In a dancing toy robot, a ball that moves fore and aft swings each leg through this lever, which sits on the end of the leg's hollow hip journal.

Datum: the hip axis and the journal's end face. "Back" means toward the leg.
- Journal: 12.2 mm across, bore 9.3, with two notches in the end at the height of the axis, fore and aft, 2.5 wide and 3.1 deep. A 1.85 screw pilot lies 3.3 above the axis, in a boss 4.4 across that stands in the bore.
- Ball: acetal, 4 mm, centred 16 above the axis and 2 back from the end face, moving 2.8 each way.
- A motor's lead comes out of the bore. The plug on its end, 5.9 x 4.5 mm, must pass through the lever as the lever is put on.
- The journal turns in a fixed sleeve, 15.4 across, that ends 3.7 back. A fixed rib starts 3.8 back. A fixed post, 7.5 across, runs fore and aft, centred 11 below the axis and 3.2 in front of the end face.
- A child may twist the leg with 0.34 N·m, or pull it outward with 70 N. Only this lever, bearing on the sleeve's end, keeps the leg from coming off.

Make 200,000 a year.

The ball slides and rubs in its fork all through the dance, so I mould the lever in acetal. The ball is acetal too, and that pair wears and squeaks when dry, so the fork needs a smear of silicone grease at assembly. The fork is 3 mm thick with a 4.24 slot, open at the top so that the ball can enter from above. A twist of 0.34 N·m puts 21 N on one prong, 3.7 mm above its root. The prong is 2.18 wide, which makes about 33 MPa, roughly half of acetal's yield.

The hub is a socket 3.5 deep that fits over the journal. Two keys in it, 2.4 wide, fill the notches and carry the torque, so the screw only has to hold the lever on, and with it the leg. The socket's floor is cut away below the screw, and the plug just passes through that window. What is left under the screw's head is a tongue 4.9 wide and 1.4 thick. The floor round the window is no thicker, so a pull of 70 N on the leg bends it from the socket's wall, 2.9 mm from the screw's axis. The screw keeps its head square, which halves the moment, and the floor spreads it over about 7 mm of the wall, so this makes about 44 MPa, two thirds of yield.

The hub is 15.2 across, and its lower front edge would turn past the fixed post with less than 0.1 mm to spare. A 1 mm chamfer there opens the gap to 0.6.

The model, in FreeCAD:

```python
"""Hip lever. Two keys in the socket drive the journal; the motor's plug passes through the window under the screw.

The origin is on the hip axis at the lever's front face, 1.4 in front of the journal's end face; +Z points back, toward the leg, and +Y up.
"""

import math
import FreeCAD as App
import Part
from FreeCAD import Vector

RIB_DRAFT = 0.7
PLAY = 0.2  # a side, between moulded pieces
SLIP = 0.1  # on the diameter, where a piece is screwed or cemented in its seat
CLEAR_D = 2.6
WELL_D = 4.9
WELL_FLOOR = 1.4
LEVER_R = 16
LEVER_THICK = 3
SOCKET_DEEP = 3.5
FORK_HALF = 4.3
FORK_REACH = 2.6
BALL_D = 4
HIP_END_D = 12.2
HIP_BORE = 9.3
HIP_HUB_D = 15.2
HIP_SCREW = 3.3
HIP_KEY = (2.4, 2.9)
HIP_HUB_CHAMFER = 1  # where the lever's hub turns past the fixed post


def tan(angle):
    return math.tan(math.radians(angle))


def rectangle(x0, x1, y0, y1, z):
    return Part.makePolygon([Vector(x0, y0, z), Vector(x1, y0, z), Vector(x1, y1, z), Vector(x0, y1, z), Vector(x0, y0, z)])


def rib(x0, x1, y0, y1, tip, root):
    """A rib, lug or pocket with these sizes at its tip, drafted toward its root."""
    grow = abs(root - tip) * tan(RIB_DRAFT)
    return Part.makeLoft([rectangle(x0, x1, y0, y1, tip), rectangle(x0 - grow, x1 + grow, y0 - grow, y1 + grow, root)], True, True)


def turned(profile):
    """A solid of revolution from (radius, height) corners."""
    points = [Vector(r, 0, h) for r, h in profile]
    face = Part.Face(Part.makePolygon(points + points[:1]))
    return face.revolve(Vector(0, 0, 0), Vector(0, 0, 1), 360)


def both(solid):
    return [solid, solid.mirror(Vector(0, 0, 0), Vector(1, 0, 0))]


LEVER_TOP = SOCKET_DEEP + WELL_FLOOR


def forked_hub(hub_d):
    """The fork points along +Y."""
    slot, tip = BALL_D / 2 + 0.12, LEVER_R + FORK_REACH
    hub = Part.makeCone(hub_d / 2, hub_d / 2 + LEVER_TOP * tan(RIB_DRAFT), LEVER_TOP)
    outline = [(FORK_HALF, 0), (FORK_HALF, tip - 1), (FORK_HALF - 1, tip), (slot + 0.4, tip), (slot, tip - 0.6), (slot, LEVER_R - 3.5), (-slot, LEVER_R - 3.5), (-slot, tip - 0.6), (-slot - 0.4, tip), (1 - FORK_HALF, tip), (-FORK_HALF, tip - 1), (-FORK_HALF, 0)]
    points = [Vector(x, y, LEVER_TOP) for x, y in outline]
    fork = Part.Face(Part.makePolygon(points + points[:1])).extrude(Vector(0, 0, -LEVER_THICK))
    return hub.fuse(fork).removeSplitter()


r, (wide, high) = (HIP_END_D + SLIP) / 2 + 0.02, HIP_KEY
lever = forked_hub(HIP_HUB_D)
lever = lever.makeChamfer(HIP_HUB_CHAMFER, [e for e in lever.Edges if e.CenterOfMass.z < 0.01])
lever = lever.cut(turned([(0, WELL_FLOOR), (r, WELL_FLOOR), (r + 0.04, LEVER_TOP - 0.3), (r + 0.34, LEVER_TOP), (0, LEVER_TOP)]))
lever = lever.multiFuse(both(rib(HIP_BORE / 2 + 0.4, r + 0.4, -wide / 2, wide / 2, WELL_FLOOR + high, WELL_FLOOR - 0.5))).removeSplitter()

window = Part.makeCylinder(HIP_BORE / 2 + PLAY, WELL_FLOOR)
tongue = Part.makeCylinder(WELL_D / 2, WELL_FLOOR, Vector(0, HIP_SCREW, 0))
tongue = tongue.fuse(Part.makeBox(WELL_D, WELL_D, WELL_FLOOR, Vector(-WELL_D / 2, HIP_SCREW, 0))).removeSplitter()
screw_hole = Part.makeCylinder(CLEAR_D / 2, WELL_FLOOR, Vector(0, HIP_SCREW, 0))
lever = lever.cut(window.cut(tongue)).cut(screw_hole)

result = lever.removeSplitter()
Part.show(result)
```
